- The replaceable running track for the lip seal of a crawler's wheel, in gritty water 20 m deep.
- Sits still on a plain 24.98 mm axle while the seal turns round it.
- Seal: 32 x 47 x 7 mm, nitrile, purged with grease.
- Along the axle, from the bearing's outer face at 0: the seal lies from 0.5 to 7.5 mm, and the frame plate's face is at 10 mm.
- At twelve of the sixteen places, end bolts draw the frame plate against the sleeve with 30 kN; the plate can give by 0.2 mm before the bolt's washer meets the axle's end. At the other four the plate is fixed.
- Water must not creep in between sleeve and axle. An O-ring of 24.5 x 1.5 mm is available for that.
- 960 a year.

Grit under the lip wears a soft shaft quickly, and a worn axle would be dear to replace. So the track is a small ring of 420 stainless, which can be hardened and resists rust. It is turned from tube, hardened, then ground inside and out.

The outside is the seal's 32 mm. The bore is 25.1 mm, an easy slide on the axle. At 9.8 mm long it covers the whole seal and stands 0.2 mm short of the plate. At twelve places the bolts are to close that gap and clamp the sleeve, but it uses up all the 0.2 mm that the plate can give: with a bearing or sleeve a few hundredths short, the bolts pull on the axle's end instead and the sleeve stays loose. A longer sleeve is no cure, as the four fixed places have only 10 mm for it. So the axles' designer is asked to make those at the twelve places 0.5 mm shorter at each end. With that the plate can give by 0.7 mm, which leaves 0.5 mm for short parts, and the sleeve is clamped and can't turn. At the other four it keeps its 0.2 mm of play, and only the O-ring's grip holds it.

The O-ring goes in a groove inside the sleeve, which leaves the axle plain. The groove is 27.4 mm across and 2 mm wide: the 1.5 mm cord has 1.21 mm of room, a squeeze of 19 %. Over the groove 2.3 mm of wall is left, 215 mm² in section, and the clamp load puts 140 MPa on it.

The part in build123d (millimetres):

```python
"""Seal sleeve."""

from build123d import *

LEAD_IN = 0.5
WHEEL_SEAL = (32, 47, 7)
SLEEVE_BORE = 25.1
SLEEVE_L = 9.8
SLEEVE_GROOVE = (27.4, 2)


def turned(*section):
    """A body of revolution about z from its half section: (radius, z), or (radius, z, chamfer)."""
    points = []
    for before, here, after in zip(section[-1:] + section[:-1], section, section[1:] + section[:1]):
        p = Vector(*here[:2])
        points += [p + (Vector(*q[:2]) - p).normalized() * here[2] for q in (before, after)] if len(here) > 2 else [p]
    with BuildPart() as piece:
        with BuildSketch(Plane.XZ):
            with BuildLine():
                Polyline(*points, close=True)
            make_face()
        revolve(axis=Axis.Z)
    return piece.part


def ring(bore, outside, length, edge=0):
    corner = (edge,) if edge else ()
    return turned((bore / 2, 0, *corner), (outside / 2, 0, *corner), (outside / 2, length, *corner), (bore / 2, length, *corner))


stock = 0

with BuildPart() as sleeve:
    add(ring(SLEEVE_BORE - 2 * stock, WHEEL_SEAL[0] + 2 * stock, SLEEVE_L, LEAD_IN + stock))
    with Locations((0, 0, SLEEVE_L / 2)):
        Cylinder(SLEEVE_GROOVE[0] / 2, SLEEVE_GROOVE[1], mode=Mode.SUBTRACT)

result = sleeve.part
```
